- Keeps the cables of a turning robot base away from the fast hollow shaft round them, and closes the grease space on the inside.
- Datum: underside of the base's floor, heights upward on the turning axis.
- Floor: 18 mm thick, bore 60 mm. An O-ring of 2 mm cord lies in a recess 65.4 mm across at the bore's lower mouth. Screw heads leave a circle of 108 mm free on the underside.
- Hollow shaft: bore 63 mm, from 20 to 98 mm, up to 1,500 rpm.
- Lip seal for a 60 mm shaft, from 111 to 119 mm, in the turret, which turns ±170° at up to 240°/s.
- Turret deck: opening 64 mm, top at 123 mm.
- Inside: three cable bundles of 21, 16 and 13 mm that twist as the turret turns.
- 1,500 a year.

The tube has to fit between a spinning 63 mm bore and three moving bundles. I make the outside 59.96 mm, which slides into the floor, suits the seal and stays 1.5 mm clear of the shaft. A 2.5 mm wall leaves 55 mm inside.

It is turned from S235 bar. Turning keeps the seal's running face true to the flange, but a face that is only turned isn't fit for the lip: turning leaves a fine thread that can carry grease past it, and S235 is far softer than the 45 HRC that lip seals ask for. So I have the band from 108 to 122 mm plunge-ground, the whole tube nitrocarburised, and the band then polished to Ra 0.2 to 0.8 µm. The treatment adds about 0.01 mm to the diameter, which the play of 0.04 mm in the floor can spare. The flange is 86 mm across and 4 mm thick, inside the ring of screw heads. It covers the O-ring recess and takes three M4 screws on a 76 mm circle from below.

The tube rises 124 mm above the floor's underside, through the seal and 1 mm past the deck, so that its end stands clear of the seal's edge. That end has only a 0.5 mm chamfer, down to 59 mm, where a lip seal for 60 mm wants a taper from about 56 mm. The wall has no room for one beside the mouth, so the tube goes in with a tapered mounting plug in that mouth; without it, the end can fold the lip. The plug widens from 56 to 59.9 mm, covers the chamfer and is lifted out above the deck; a sleeve over the tube's end wouldn't pass the floor's 60 mm bore. Both mouths open outward, from 55 to 60 mm below and to 57 mm above, because the bundles rub there as they twist. Plain cones would end in sharp edges, the upper one at 108°, which would chafe the cables, so the edges of both mouths are rounded to 1 mm. The upper rounding ends at 58.4 mm, just inside the chamfer's 59 mm.

The part in FreeCAD (millimetres):

```python
"""J1 guide tube. z = 0 lies on the flange's underside, 4 mm below the floor's underside, and z points up."""

import math
import FreeCAD as App
import Part
from FreeCAD import Vector

LEAD = 0.5  # lead-in chamfer of seats and spigots
PLAY = 0.04  # a spigot is this much under its seat
CLEAR = {3: 3.4, 4: 4.5, 5: 5.5, 6: 6.6, 8: 9, 10: 11, 12: 13.5, 16: 18}


def polar(r, angle, centre=(0, 0)):
    return centre[0] + r * math.cos(math.radians(angle)), centre[1] + r * math.sin(math.radians(angle))


def ring(pcd, count, start=0):
    return [polar(pcd / 2, start + 360 * k / count) for k in range(count)]


def outline(corners):
    """A closed wire of lines and arcs through corners (radius, height) or (radius, height, fillet)."""
    turns = []
    for k, (u, v, *radius) in enumerate(corners):
        here = Vector(u, 0, v)
        if not radius:
            turns.append((here, None, here))
            continue
        r = radius[0]
        before, after = corners[k - 1], corners[(k + 1) % len(corners)]
        back = (Vector(before[0], 0, before[1]) - here).normalize()
        on = (Vector(after[0], 0, after[1]) - here).normalize()
        half = back.getAngle(on) / 2
        middle = here + (back + on).normalize() * (r / math.sin(half) - r)
        turns.append((here + back * (r / math.tan(half)), middle, here + on * (r / math.tan(half))))
    edges = []
    for (start, middle, end), following in zip(turns, turns[1:] + turns[:1]):
        if middle is not None:
            edges.append(Part.Arc(start, middle, end).toShape())
        if (following[0] - end).Length > 1e-6:
            edges.append(Part.LineSegment(end, following[0]).toShape())
    return Part.Wire(edges)


def turn(profile):
    """Revolves a profile of (radius, height) or (radius, height, fillet) about the z axis."""
    return Part.Face(outline(profile)).revolve(Vector(0, 0, 0), Vector(0, 0, 1), 360)


J1_TUBE_D = 60
J1_TUBE_BOLTS = ring(76, 3)
MOUTHS, MOUTH_R = [(28.5, 128), (27.5, 125), (27.5, 3), (30, 0)], 1  # the cables rub here, so these edges are rounded
# The seal runs on the band from z = 112 to 126: plunge-ground, then nitrocarburised with the tube, then polished to Ra 0.2 to 0.8
SPIGOT_R = J1_TUBE_D / 2 - PLAY / 2
J1_TUBE = [
    (43 - LEAD, 0), (43, LEAD),
    (43, 4 - LEAD), (43 - LEAD, 4),
    (SPIGOT_R, 4),
    (SPIGOT_R, 128 - LEAD), (SPIGOT_R - LEAD, 128),
    *[(u, v, MOUTH_R) for u, v in MOUTHS],
]

guide = turn(J1_TUBE)
holes = [Part.makeCylinder(CLEAR[4] / 2, 6, Vector(x, y, -1)) for x, y in J1_TUBE_BOLTS]

result = guide.cut(holes)
Part.show(result)
```
